This fitting joins a drone's frame to its folding front left arm. Take x outward along the open arm, z up, and zero at the middle of the joint face. Two decks, 40 mm apart and centred on the axis, end 21 mm inboard of the joint. They take M5 screws at x = −31 and −61 and 5 mm pins at x = −46, all at y = ±14.5.

The joint is turned −20.5° about x. In that turned frame the arm's block is 46 mm high and 47 mm wide, its upright edges at the joint rounded at 7 mm radius, with tongues 16 mm thick and rounded at 11 mm radius. An 8 mm hinge pin passes at y = −35, and an M16 × 1.5 spring plunger with 14.5 mm of thread enters from below at y = 35. The rotor pulls up with 247 N, 570 mm out. A power lead passes along the axis and must not chafe. The fitting works in spray and dust, and 120 are needed a year.

A canted fork on a square shank has no cheap stock shape, and 120 a year will not pay for a forging die, so I mill it from 6061-T6 and anodise it.

The shank is 40 mm square and fills the space between the decks. It runs back to x = −70, which leaves 9 mm behind the last screws. A 26 mm bore takes the lead. Left sharp, its edges at both ends and where the fork's slot cuts it would chafe the lead as the arm folds. So the bore is rounded to 1.5 mm at the back and at the slot's floor, where it opens into a mouth 30 mm high. The mouth is rounded to 1.5 mm at the stop face, which keeps 6.5 mm above and below it, and curves of 3.5 mm radius bring it to the slot's walls at a blunt 160°. At the first screw row the moment is 247 × 0.601 = 148 N m; with bore and screw holes taken out, the stress is about 21 MPa.

The fork is 46 mm high to match the block. Its slot is 16.2 mm, 0.1 mm clear on each side of the tongue, and 12.8 mm deep, so the rounded tongue turns without touching its floor. That leaves ears 14.9 mm thick, enough for the plunger's whole thread. The plunger's ear has a 12.5 mm radius against 11 mm at the hinge pin, because the M16 hole takes more of it. Fillets of 5.5 mm join the ears to the stop face.

CAD program (CadQuery, mm):

```python
"""Front left root."""

import cadquery as cq

BEAM_H = 40
SHEAR_PIN = (3.4, 5, 8)
FRONT_ARM = (200, -260, -45, 20.5, 132.5)
HINGE_H, EAR_Y, EAR_R, EAR_FILLET = 46, 35, 11, 5.5
TONGUE_T, FORK_PLAY, FORK_DEPTH = 16, 0.1, 12.8
HEAD_L, HEAD_BACK_W, ROOT_L, ROOT_BORE = 19, 58, 70, 26
LEAD_ROUND = 1.5  # the lead bends over these edges at each fold
LEAD_MOUTH = [(16, 7.9, 1), (13.3, 7.9, 3.5), (6.2, 15, 10)]  # a quarter: y, z, corner radius; just lower than the slot at its sides, so that they meet bluntly
ROOT_SCREWS = [(x, y) for x in (-31, -61) for y in (-14.5, 14.5)]
ROOT_PINS = [(-46, y) for y in (-14.5, 14.5)]
PIN_D = 8
LOCK_M = 16
LOCK_EAR_R = 12.5
SIDES = (-1, 1)

side = -1
hand, roll = side, side * FRONT_ARM[3]  # hand is 1 where the pin lies on the arm's +Y side
ears = [(hand, EAR_R), (-hand, LOCK_EAR_R)]

fork = (
    cq.Workplane("XY", origin=(0, 0, -HINGE_H / 2))
    .moveTo(0, hand * (EAR_Y - EAR_R))
    .threePointArc((EAR_R, hand * EAR_Y), (0, hand * (EAR_Y + EAR_R)))
    .lineTo(-0.73 * EAR_R, hand * (EAR_Y + EAR_R))
    .lineTo(-HEAD_L, hand * HEAD_BACK_W / 2)
    .lineTo(-HEAD_L, -hand * HEAD_BACK_W / 2)
    .lineTo(-0.73 * LOCK_EAR_R, -hand * (EAR_Y + LOCK_EAR_R))
    .lineTo(0, -hand * (EAR_Y + LOCK_EAR_R))
    .threePointArc((LOCK_EAR_R, -hand * EAR_Y), (0, -hand * (EAR_Y - LOCK_EAR_R)))
    .close()
    .extrude(HINGE_H)
)
for s, r in ears:
    fork = fork.edges("|Z").edges(cq.selectors.NearestToPointSelector((-0.73 * r, s * (EAR_Y + r), 0))).fillet(r)
    fork = fork.edges("|Z").edges(cq.selectors.NearestToPointSelector((0, s * (EAR_Y - r), 0))).fillet(EAR_FILLET)

# the lead's mouth, rounded before the slot cuts it
top = [(y, z) for y, z, r in LEAD_MOUTH] + [(-y, z) for y, z, r in reversed(LEAD_MOUTH)]
mouth = (
    cq.Workplane("YZ", origin=(-FORK_DEPTH, 0, 0))
    .polyline(top + [(-y, -z) for y, z in top])
    .close()
    .extrude(2 * FORK_DEPTH)
)
for y, z, r in LEAD_MOUTH:
    mouth = (
        mouth.edges("|X")
        .filter(lambda e: abs(abs(e.Center().y) - y) < 0.01 and abs(abs(e.Center().z) - z) < 0.01)
        .fillet(r)
    )
fork = fork.cut(mouth)
fork = fork.edges(cq.selectors.BoxSelector((-0.1, -17, -17), (0.1, 17, 17))).fillet(LEAD_ROUND)

fork = (
    fork.cut(cq.Workplane("XY").box(2 * FORK_DEPTH, 4 * EAR_Y, TONGUE_T + 2 * FORK_PLAY))
    .cut(cq.Workplane("XY").center(0, hand * EAR_Y).circle(PIN_D / 2).extrude(HINGE_H, both=True))
    .cut(cq.Workplane("XY").center(0, -hand * EAR_Y).circle(LOCK_M / 2).extrude(-HINGE_H))
)

beam = (
    cq.Workplane("YZ", origin=(-ROOT_L, 0, 0))
    .rect(BEAM_H, BEAM_H)
    .extrude(ROOT_L - HEAD_L)
    .edges("|X")
    .fillet(2)
)
root = (
    fork.rotate((0, 0, 0), (1, 0, 0), roll)
    .union(beam)
    .cut(cq.Workplane("YZ", origin=(-ROOT_L, 0, 0)).circle(ROOT_BORE / 2).extrude(ROOT_L))
)
root = root.edges("%CIRCLE").filter(lambda e: abs(e.radius() - ROOT_BORE / 2) < 0.01).fillet(LEAD_ROUND)
for places, d, depth in ((ROOT_SCREWS, 5, 11.5), (ROOT_PINS, *SHEAR_PIN[1:])):
    for s in SIDES:
        root = root.cut(
            cq.Workplane("XY", origin=(0, 0, s * BEAM_H / 2))
            .pushPoints(places)
            .circle(d / 2)
            .extrude(-s * depth)
        )

result = root
```
